A motor inside a steel column is serviced through a window 110 mm wide and 190 mm high, and this part closes it. Round the window the 4 mm wall has a recess 121 x 221 mm and 2 mm deep, with M3 threads at ±35 mm across and ±103 mm up from the window's centre. A folding bellows moves up and down 6 mm outside the wall and must not catch. For service the column is raised and the bellows let down, so that the fitter reaches the whole part from the front. He cannot get fingers behind the part, which must never drop into the column. There is no load beyond its own weight; 150 are needed a year.

At 120 x 220 mm the cover is larger than the window both ways, so it cannot drop straight through, only edgeways, and it has 0.5 mm of play all round in the recess. Galvanised sheet 1.5 mm thick lies 0.5 mm below the wall's face. Low button heads then stand out only about 1.2 mm, which leaves the bellows nearly 5 mm.

The sheet is laser-cut flat and needs no coating afterwards. The four M3 screws sit in the wider strips above and below the window, as only 5 mm overlaps at the sides.

A 6 mm hole 75 mm above the middle takes a wire hook, with which the fitter draws the cover off and holds it while the screws go in. With the hook alone the cover could be lost: if it slips off, its 120 mm side passes edgeways through the 190 mm height of the window with 70 mm to spare. So there is a second 6 mm hole, 20 mm beside the first. Before the screws come out, a bent cable tie goes in by one and out by the other, and ties the cover to a short cord, made fast outside the column. If the cover slips off the hook, it hangs on the cord. Once the screws are in again, the tie is cut beside its head and drawn out, so that the bellows can't catch on it.

The model, in CadQuery:

```python
"""Column cover. Stands in a rebate outside the wall, clear of the bellows; it is larger than the window, can fall in only edgeways, and is tied to a cord before a hook draws it off."""

import cadquery as cq

THIN = 1.5
CLEARANCE = {3: 3.4, 4: 4.5, 5: 5.5, 6: 6.6, 8: 9, 10: 11, 12: 13.5}

WINDOW_W = 110
WINDOW_H = 190
COVER_W = WINDOW_W + 10
COVER_H = WINDOW_H + 30

result = (
    cq.Workplane("XY")
    .rect(COVER_W, COVER_H)
    .extrude(THIN)
    .edges("|Z")
    .fillet(6)
    # screws
    .cut(cq.Workplane("XY").rect(2 * 35, 2 * (WINDOW_H / 2 + 8), forConstruction=True).vertices().circle(CLEARANCE[3] / 2).extrude(THIN))
    # hook and tie
    # a cable tie goes in by the hook's hole and out by this one, and holds the cover to a cord
    .cut(cq.Workplane("XY").pushPoints([(0, WINDOW_H / 2 - 20), (20, WINDOW_H / 2 - 20)]).circle(6 / 2).extrude(THIN))
)
```
